Two cheeks, left and right, carry the hinge of a steriliser's 20 kg lid. We need 1,200 a year. All sizes are from the hinge axis.

The vessel's top plate, which carries the cheek, lies 33 mm below and ends 76 mm in front. The cheek leaves the cabinet through an opening 11 mm wide, from 62 mm below to 20 mm above, in a panel 50 mm in front.

A bush, 20 mm outside, sits on the axis. A fixed 18 mm bar, 36.5 mm in front and 36.5 mm below, takes the balance springs' push: 840 N downward on each cheek. A second 18 mm bar swings with the lid; the cheeks must stop it at 80° open, 42.3 mm behind and 29.6 mm below.

A user may then push on with 80 N at 700 mm, 56 N·m on both cheeks. Both bush bores must line up. The room is damp.

Foot, bush seat, bar seat and lid stop all lie in one plane, so the cheek is a flat profile. The same piece serves both sides. It is laser-cut from 8 mm stainless 304, which passes the 11 mm opening with 1.5 mm on each side. The bush bore is drilled after welding, so that the two line up.

The foot stands on the plate for 52 mm. Behind the plate's edge the profile drops to 60 mm below the axis, which leaves 14 mm of metal under the fixed bar.

A tail runs to the rear with its top 38.6 mm below the axis, exactly where the swinging bar's underside arrives at 80°. Above the tail the profile is cut back to let the bar swing.

At the stop each tail takes 28 N·m / 42.3 mm = 660 N, about 26 mm from its root. In a section 21.4 mm high that gives 660 × 26.3 / 611 = 28 MPa.

CAD program (build123d, mm):

```python
"""Hinge cheek. The hinge's fixed side; the lid's spring bar lands on its tail."""

from math import hypot, radians, sin
from build123d import *

PLATE_Z = 787
PLATE_REAR = 284
HINGE_Y, HINGE_Z, OPEN = 360, 820, 80
ARM_T = 8
BUSH_D = 20
SPRING_WIRE = 7
SPRING_R = 24
BAR_D = 18
BAR_OFF = SPRING_R + (SPRING_WIRE + BAR_D) / 2

stop = hypot(BAR_OFF, BAR_OFF) * sin(radians(45 - OPEN)) - BAR_D / 2
foot, toe, edge = PLATE_Z - HINGE_Z, 228 - HINGE_Y, PLATE_REAR + 6 - HINGE_Y
with BuildPart() as cheek:
    with BuildSketch() as outline:
        Polygon((toe, foot), (edge, foot), (edge, -60), (56, -60), (56, stop), (16, stop), (16, 8), (toe + 40, 8), (toe, foot + 14), align=None)
        fillet(outline.vertices(), 4)
        Circle(18)
        with Locations((-BAR_OFF, -BAR_OFF)):
            Circle(BAR_D / 2 + 0.1, mode=Mode.SUBTRACT)
    extrude(amount=ARM_T)
    Hole(BUSH_D / 2)

result = cheek.part
```
